This part is the bottom of an underbody tool box and the edge under its drop door. X is from the middle, Y back from the front face, Z up from the underside.

The box is 610 wide. It stands on a bracket at each end, and installers drill their own bolt holes. The load is 550 N spread over the floor, trebled by potholes. The end walls, 1.5 mm steel, stand on it with outer faces at X ±305. The back wall's inner face is at Y 303.5 and comes down to Z 1.5.

The door's hinge leaf rests at Z 25, with 3.3 mm holes at Y 8 and X ±40, ±120 and ±200. A tool with a 20 mm nose sets its rivets from above. A clip-on seal for 1 to 2 mm sheet needs an edge at Y 18.2, centred on Z 52.25. Side gutters, 36 deep and from X ±240 to ±268, are welded to its ends and empty here, and the water must leave at the front. Make 12,000 a year, for salt and spray.

Floor and front edge are one mild steel sheet, so no joint lies along the edge where the water runs out. It is laser cut, folded, welded to its neighbours and powder coated.

Thickness follows from the pothole load. As a plate on four edges, 1,650 N gives 224 MPa at 1.5 mm, under the 235 yield; 1.2 mm would give 350. The floor has no holes, so the installer can drill anywhere.

The front folds up 25 mm, back along the hinge's seat, up the ledge and forward into the seal's lip. The seat is open to the front and lets the gutter drain. The lip stands 10.2 mm behind the rivet holes, which just lets the tool's 10 mm nose radius in. The holes are 3.5 mm, since the coat narrows them.

The back edge turns up 20 mm inside the back wall. That gives a flat lap for spot welds and caulking. The lip is folded first and this edge last.

CAD program (CadQuery, mm):

```python
"""Sill. Sill and floor are one sheet. The installer drills the floor to suit the truck's brackets."""

import math
import cadquery as cq

WIDTH = 610
DEPTH = 305
BORDER_X, BORDER_Z, BEND_R = 37, 25, 1.5
SHEET = 1.5  # 16 gauge
GUTTER_W, GUTTER_D = 28, 36  # rain gutter round the opening
LAP = 20  # the floor's back edge is turned up, and the back wall laps over it
COAT_ROOM = 0.2  # on holes that the powder coat narrows
OUTER_R = BEND_R + SHEET
OPEN_W = WIDTH - 2 * BORDER_X
CLEAR_W = OPEN_W - 2 * GUTTER_W
HINGE_HOLE = 3.3
HINGE_HOLE_Y = 8
HINGE_RIVET_PITCH, SILL_RIVETS = 80, 6
CORNER_GAP = 0.2
BULB_H = 14
BULB_BITE = 0.3
CLIP_BRIDGE = 3
BULB_Y = SHEET - BULB_BITE + BULB_H / 2
LIP_Y = BULB_Y + BULB_H / 2 + CLIP_BRIDGE


def flange(angle, bend, flat, root=None, tip=None):
    """Its angle, the length of its bend, the width of its flat, and the flat's length at root and tip."""
    return angle, bend, flat, root or bend, tip or root or bend


JAMB, LEDGE, LIP = GUTTER_D - 2 * OUTER_R, GUTTER_W - OUTER_R - BEND_R, GUTTER_D - OUTER_R - LIP_Y
RAIL = [
    flange(90, WIDTH, BORDER_Z - 2 * OUTER_R, WIDTH - 2 * OUTER_R, OPEN_W + 2 * OUTER_R),
    flange(90, OPEN_W + 2 * OUTER_R, JAMB),
    flange(-90, OPEN_W + 2 * OUTER_R, LEDGE, OPEN_W - 2 * BEND_R, CLEAR_W + 2 * OUTER_R),
    flange(-90, CLEAR_W + 2 * OUTER_R, LIP, CLEAR_W + 2 * SHEET),
]
UPSTAND = flange(90, WIDTH - 2 * (SHEET + CORNER_GAP), LAP - OUTER_R)
FLOOR_D = DEPTH - SHEET - 2 * OUTER_R


def fold(body, edge, flanges, t=SHEET, r=BEND_R):
    """Flanges folded one from the other. edge lies in the middle of the sheet, with x along its edge and y outward."""
    for angle, bend, flat, root, tip in flanges:
        side = math.copysign(1, angle)
        z = side * (r + t / 2)
        section = cq.Plane(edge * cq.Location((0, 0, 0), (1, 0, 0), 90))
        body = body.union(cq.Workplane(section).rect(bend, t).revolve(abs(angle), (0, z, 0), (side, z, 0)))
        edge = edge * cq.Location((0, 0, z)) * cq.Location((0, 0, 0), (1, 0, 0), angle) * cq.Location((0, 0, -z))
        body = body.union(
            cq.Workplane(cq.Plane(edge))
            .polyline([(-root / 2, 0), (root / 2, 0), (tip / 2, flat), (-tip / 2, flat)])
            .close()
            .extrude(t / 2, both=True)
        )
        edge = edge * cq.Location((0, flat, 0))
    return body


sill = cq.Workplane(origin=(0, OUTER_R, 0)).box(WIDTH, FLOOR_D, SHEET, centered=(True, False, False))
sill = fold(sill, cq.Location((0, OUTER_R, SHEET / 2), (0, 0, 1), 180), RAIL)
sill = fold(sill, cq.Location((0, OUTER_R + FLOOR_D, SHEET / 2)), [UPSTAND])
sill = sill.cut(
    cq.Workplane(origin=(0, HINGE_HOLE_Y, BORDER_Z))
    .rarray(HINGE_RIVET_PITCH, 1, SILL_RIVETS, 1)
    .circle((HINGE_HOLE + COAT_ROOM) / 2)
    .extrude(-SHEET)
)

result = sill
```
